Under the carriage of a measuring machine a two-part pan hides hoses and boards. This is the right part. It must come off downward while the probe head stays on; the left part surrounds the ram.

Datum: x right from the ram's axis, y rearward from the bridge legs' front faces, z up from the beam's underside.
- The left part ends at x = 97.4 above z = -27, and at x = 59.4 below it. There it has an upper tray from y = -240 to -5 with its floor at -27, and a deeper trough from y = -182 to -14 with its floor at -53. The outside must run on.
- A side plate, outer face x = 271, has M4 nuts at y = -150 and -50, z = -9.
- The cover's nose ends at z = 3, but its front wall is cut aslant, from z = 5 inside to 8 outside. Its inside lies at y = -292 and at x = 281, widening to 282 at the rear, with a large round corner, and its side runs back to y = -216. Its underside must be closed.
- A fixed rail passes at z = 39.

It carries only itself. Sixty a year, painted to match the cover.

A stepped tray with a stepped joint would need a costly mould, and sixty a year do not pay for one. It is sintered from PA12 powder, which needs neither tool nor draft, and then painted.

The walls are 3 mm throughout, enough for a pan that carries only itself. The tray's rim stops at z = 30, 9 mm under the fixed rail. Its side wall lies against the side plate and takes two M4 screws in 4.5 mm holes, so the pan drops straight down once they are out.

The joint follows the step of the left part: x = 98.6 above and 60.6 below. The 1.2 mm gap keeps painted edges from rubbing.

A flat lip, 3 thick at z = 8 to 11, reaches forward to y = -290 and closes the nose from inside, 2 mm short of the cover's front. A lip that kept within the tray's width and ended at x = 272 would leave a gap that grows to 10 mm at the cover's side, and the underside would not be closed there. So the lip reaches x = 278 with a corner of radius 68, and runs back beside the tray to y = -216. That leaves 2 to 4 mm all round.

The model, in FreeCAD:

```python
"""Right pan."""

import math
import FreeCAD as App
import Part
from FreeCAD import Vector

SKIN_FRONT = -295
SKIN_BOTTOM = 3
PRINT_T = 3
PAN_X, PAN_Y, PAN_Z, PAN_SPLIT = (-116, 274), (-240, -5), (-27, 30), 98
SUMP_X, SUMP_Y, SUMP_Z, SUMP_SPLIT = (-56, 155), (-182, -14), -53, 60
X, Y, Z = Vector(1, 0, 0), Vector(0, 1, 0), Vector(0, 0, 1)
CLEAR = {3: 3.4, 4: 4.5, 5: 5.5, 6: 6.6, 8: 9, 12: 13.5}


def span(pair):
    return pair[1] - pair[0]


def oblong(xs, ys, z, height, radius, inset):
    """An upright block with round corners, its sides moved in by inset."""
    box = Part.makeBox(span(xs) - 2 * inset, span(ys) - 2 * inset, height, Vector(xs[0] + inset, ys[0] + inset, z))
    return box.makeFillet(radius - inset, [e for e in box.Edges if e.BoundBox.ZLength > 1])


PAN_SCREWS = [Vector(PAN_X[1], y, -9) for y in (-150, -50)]


def pan_body(inset):
    tray = oblong(PAN_X, PAN_Y, PAN_Z[0] + inset, span(PAN_Z), 8, inset)
    sump = oblong(SUMP_X, SUMP_Y, SUMP_Z + inset, PAN_Z[0] - SUMP_Z, 8, inset)
    return tray.fuse(sump).removeSplitter()


part = pan_body(0).cut(pan_body(PRINT_T))

# closes the cover's nose from below, and runs back beside the tray
z = SKIN_BOTTOM + 5
left, right = PAN_SPLIT, PAN_X[1] + 4
front, back = SKIN_FRONT + 5, PAN_Y[0] + 24
inner_x, inner_y = PAN_X[1] - 2, PAN_Y[0] + 2
c = math.cos(math.radians(45))
outer_arc = Part.Arc(
    Vector(right - 68, front, z),
    Vector(right - 68 + 68 * c, front + 68 - 68 * c, z),
    Vector(right, front + 68, z),
).toShape()
inner_arc = Part.Arc(
    Vector(inner_x, inner_y + 6, z),
    Vector(inner_x - 6 + 6 * c, inner_y + 6 - 6 * c, z),
    Vector(inner_x - 6, inner_y, z),
).toShape()
outline = Part.Wire([
    Part.makeLine(Vector(left, inner_y, z), Vector(left, front, z)),
    Part.makeLine(Vector(left, front, z), Vector(right - 68, front, z)),
    outer_arc,
    Part.makeLine(Vector(right, front + 68, z), Vector(right, back, z)),
    Part.makeLine(Vector(right, back, z), Vector(inner_x, back, z)),
    Part.makeLine(Vector(inner_x, back, z), Vector(inner_x, inner_y + 6, z)),
    inner_arc,
    Part.makeLine(Vector(inner_x - 6, inner_y, z), Vector(left, inner_y, z)),
])
part = part.fuse(Part.Face(outline).extrude(Z * PRINT_T)).removeSplitter()

joint = [
    (PAN_SPLIT + 0.6, 100),
    (PAN_SPLIT + 0.6, PAN_Z[0] - 0.6),
    (SUMP_SPLIT + 0.6, PAN_Z[0] - 0.6),
    (SUMP_SPLIT + 0.6, -100),
    (400, -100),
    (400, 100),
]
side = Part.makePolygon([Vector(x, -400, z) for x, z in joint + joint[:1]])
part = part.common(Part.Face(side).extrude(Y * 800))

for place in PAN_SCREWS:
    part = part.cut(Part.makeCylinder(CLEAR[4] / 2, PRINT_T + 2, place + X, -X))

result = part.removeSplitter()
Part.show(result)
```
